Design the rear wall of a 3,810 mm tall box column that holds a welding boom; it closes two side walls whose outer faces are 340 mm apart and also carries the machine's control box. From the wall's foot and centre line, the 20 kg box is held at four points, 95 mm to either side at heights of 850 and 1,370 mm, and a bundle of floor cables and an air hose, 65 mm across, leaves the column at 524 mm and moves a little as the column turns. A counterweight slides inside with 1.5 mm of play to this wall, or 6.5 mm within 110 mm of the centre line, so nothing may stand further in; 60 columns a year are built.

This wall closes the box and doubles as a mounting panel, so it stays flat: 9.53 mm S235 plate, 340 × 3,810 mm, cut to outline and finished in a drilling jig. It lies over the edges of the side walls, flush with their outer faces, and the long welds are made from outside.

The control box sits on four M8 threads cut straight into the plate. The thickness gives 1.2 diameters of thread, so no nuts are needed inside a closed column where a counterweight runs. The screws may come through by a few millimetres, because all four lie within the zone with 6.5 mm of room.

The cable hole is 90 mm. A rubber grommet takes 2 mm all round and leaves 86 mm, so the 65 mm bundle has about 10 mm to move without touching steel.

The part in CadQuery (millimetres):

```python
"""Column back."""

import cadquery as cq

SIDES = (-1, 1)


def corners(x, y):
    return [(i * x, j * y) for i in SIDES for j in SIDES]


ANCHOR_T = 18.6
RING_H = 56
DECK_T = 22
DECK = ANCHOR_T + RING_H + DECK_T
FOOT_T = 19.05
COL_W = 340
COL_H = 3810
COL_WALL = 9.53
COL_Z = DECK + FOOT_T
MAINS_HOLE_D = 90
MAINS_HOLE_Z = 640
MAIN_BOX_Z = 1226
BOX_BOLTS = corners(95, 260)

result = (
    cq.Workplane("XY")
    .box(COL_W, COL_H, COL_WALL, centered=(True, False, False))
    .faces(">Z")
    .workplane(origin=(0, 0, COL_WALL))
    .pushPoints([(0, MAINS_HOLE_Z - COL_Z)])
    .hole(MAINS_HOLE_D)
    .pushPoints([(x, MAIN_BOX_Z + y - COL_Z) for x, y in BOX_BOLTS])
    .hole(8)
)
```
